Close the rear of a wide, heavy drawer. Its floor and sides are one piece of 1 mm steel, already folded, and open at the back. Inside, the sides are 918.9 apart, and they rise 248 above the floor's upper face. Floor and sides end 356.5 behind the drawer's front face. The wall of the surrounding cabinet is at 359, so nothing may stand out behind.

The drawer carries 35 kg of pipe fittings and machines. When the van corners, they can be thrown against this piece at 1 g. People reach in for small things along its foot, so the inner face should be free of ledges. Keep at least 300 mm of depth usable. It gets wet. We build 1,500 a year.

At 1 g the contents push with 35 × 9.81 = 343 N. A bare 1 mm sheet over 900 mm wide would bow under that and offer no edge to weld, so all four edges are folded into 20 mm flanges.

The flanges point backward. The inner face stays smooth, and the spot-welding electrodes reach the side and bottom flanges from the open rear. The top flange is not welded to anything; it stiffens the free edge.

The outside is 918.9 × 248 mm, a direct fit between the sides and level with their tops. The flanges end flush with the drawer at 356.5 mm, which puts the panel's face at 336.5 and keeps the depth asked for. The flanges stop short of the corners, so no corner has to be closed. I use DC01 steel like the drawer's, so that it welds easily, laser cut, folded and powder coated with it.

The part in FreeCAD (millimetres):

```python
"""Base drawer back. y = 0 is the drawer's front face; z = 0 is the front's lower edge, 7 below the floor's upper face."""

import math

import FreeCAD as App
import Part
from FreeCAD import Vector

T = 1  # sheet thickness
BEND = 1  # inside radius of every bend
EDGE = BEND + T  # from a face to the end of its bend
LAP = 20  # spot-welded flanges
WIDTH = 1016
HAT_H = 27
HEAVY_DEEP = 19  # depth of the slide on each side of the drawer
TRAVEL = 330
TAB_OUT = 0.55
SLIDE_IN = T + HAT_H  # the slide's back from the cabinet's outside
BASE_BOX_W = WIDTH - 2 * (SLIDE_IN + HEAVY_DEEP + TAB_OUT)
FLOOR_UP = 6
BASE_BOX_H = 255
RIM_Y = 27.5
BOX_END = RIM_Y + TRAVEL - T  # where the drawer's floor and sides end


def channel(across, origin, width, height, length):
    """Sheet bent up at right angles along both sides, its outside width across."""
    x = width / 2
    up = Vector(0, 1, 0)
    along = across.cross(up)
    start = origin - along * (length / 2)

    def at(u, v):
        return start + across * u + up * v

    def line(a, b):
        return Part.LineSegment(at(*a), at(*b)).toShape()

    def arc(a, b, c):
        return Part.Arc(at(*a), at(*b), at(*c)).toShape()

    # middles of the outside and inside arcs, from the outer faces
    outer = EDGE - EDGE * math.sqrt(0.5)
    inner = EDGE - BEND * math.sqrt(0.5)
    profile = Part.Wire([
        line((-x, height), (-x, EDGE)),
        arc((-x, EDGE), (-x + outer, outer), (-x + EDGE, 0)),
        line((-x + EDGE, 0), (x - EDGE, 0)),
        arc((x - EDGE, 0), (x - outer, outer), (x, EDGE)),
        line((x, EDGE), (x, height)),
        line((x, height), (x - T, height)),
        line((x - T, height), (x - T, EDGE)),
        arc((x - T, EDGE), (x - inner, inner), (x - EDGE, T)),
        line((x - EDGE, T), (-x + EDGE, T)),
        arc((-x + EDGE, T), (-x + inner, inner), (-x + T, EDGE)),
        line((-x + T, EDGE), (-x + T, height)),
        line((-x + T, height), (-x, height)),
    ])
    return Part.Face(profile).extrude(along * length)


width, height = BASE_BOX_W - 2 * T, BASE_BOX_H - FLOOR_UP - T
middle = Vector(0, BOX_END - LAP, BASE_BOX_H - height / 2)
back = channel(Vector(1, 0, 0), middle, width, LAP, height - 2 * EDGE).fuse(
    channel(Vector(0, 0, 1), middle, height, LAP, width - 2 * EDGE)
).removeSplitter()

result = back
Part.show(result)
```
